Inside a vacuum feedthrough, a USB socket is pushed mouth first down a round bore, and liquid epoxy is then poured in behind it. This part, glued to the socket's back, must guide the socket, stop it at the right depth and keep the epoxy out of it.

Datum: the socket's back face.
- Socket shell: 13.1 × 5.72 mm, corners rounded to 0.35 mm radius, on the bore's axis.
- Tails and their spacer leave the back in a block 13.1 mm wide and 2.4 mm high.
- A circuit board begins 1.3 mm behind the datum; epoxy must get between it and this part.
- Bore: 18 mm, narrowing to 15 mm at a square step 2 mm in front of the datum.
- Loads: 70 N towards the step; 35 N from the socket onto this part, with the epoxy behind it.
- The front sees vacuum at 1e-7 mbar and a 100 °C bake.
- 500 a year, no moulds.

Round outside and rectangular inside suggests a turned disc with a milled seat. Aluminium 6061 cuts quickly and is clean in vacuum.

The disc is 17.9 mm across, so it slides in the 18 mm bore and centres the socket. Its front face lies 2 mm ahead of the socket's back and meets the step there. The seat's corners stay inside the 15 mm opening, so the step bears on an unbroken ring of 53 mm²: 1.3 MPa at 70 N. A 0.4 mm chamfer on the front edge leads it into the bore and traps surplus glue.

The seat is 13.3 × 5.92 mm and 2 mm deep, which leaves 0.1 mm a side for glue. Behind it a 0.8 mm floor carries the socket's push into the epoxy and stays 0.5 mm clear of the board.

The tails pass through a 13.3 × 2.6 mm slot. Round reliefs at its ends let a cutter make corners that the square spacer can enter.

CAD program (build123d, mm):

```python
"""Dam disc. Guides the vacuum socket down the bore, sets it flush and shuts its room against the resin."""

from build123d import *

RESIN_BORE = 18
MOUTH_W = 12.5
MOUTH_H = 5.12
SHELL_T = 0.3
SHELL_W, SHELL_H = MOUTH_W + 2 * SHELL_T, MOUTH_H + 2 * SHELL_T
SPACER_H = 2.4  # tail spacer and solder forks
DAM_WALL = 0.8
DAM_PLAY = 0.2  # filled with glue
DAM_ROOM_W = SHELL_W + DAM_PLAY
SLOT_H, SLOT_R = SPACER_H + DAM_PLAY, 0.5
DISC_D, DISC_LEAD = RESIN_BORE - 0.1, 0.4
SEAT_H, SEAT_DEEP = SHELL_H + DAM_PLAY, 2  # takes the back of the vacuum socket
UP = (Align.CENTER, Align.CENTER, Align.MIN)


def tail_slot():
    """Passes the tail spacer and the forks, with a relief for the cutter at each corner."""
    with BuildPart() as slot:
        with BuildSketch():
            Rectangle(DAM_ROOM_W, SLOT_H)
            with GridLocations(DAM_ROOM_W - 2 * SLOT_R, 0, 2, 1):
                SlotCenterToCenter(SLOT_H, 2 * SLOT_R, rotation=90)
        extrude(amount=-DAM_WALL)
    return slot.part


with BuildPart() as disc:
    with Locations((0, 0, -DAM_WALL)):
        Cylinder(DISC_D / 2, DAM_WALL + SEAT_DEEP, align=UP)
    chamfer(disc.edges().sort_by(Axis.Z)[-1], DISC_LEAD)  # lead-in and glue trap
    with BuildSketch():
        RectangleRounded(DAM_ROOM_W, SEAT_H, SLOT_R)
    extrude(amount=SEAT_DEEP, mode=Mode.SUBTRACT)
    add(tail_slot(), mode=Mode.SUBTRACT)

result = disc.part
```
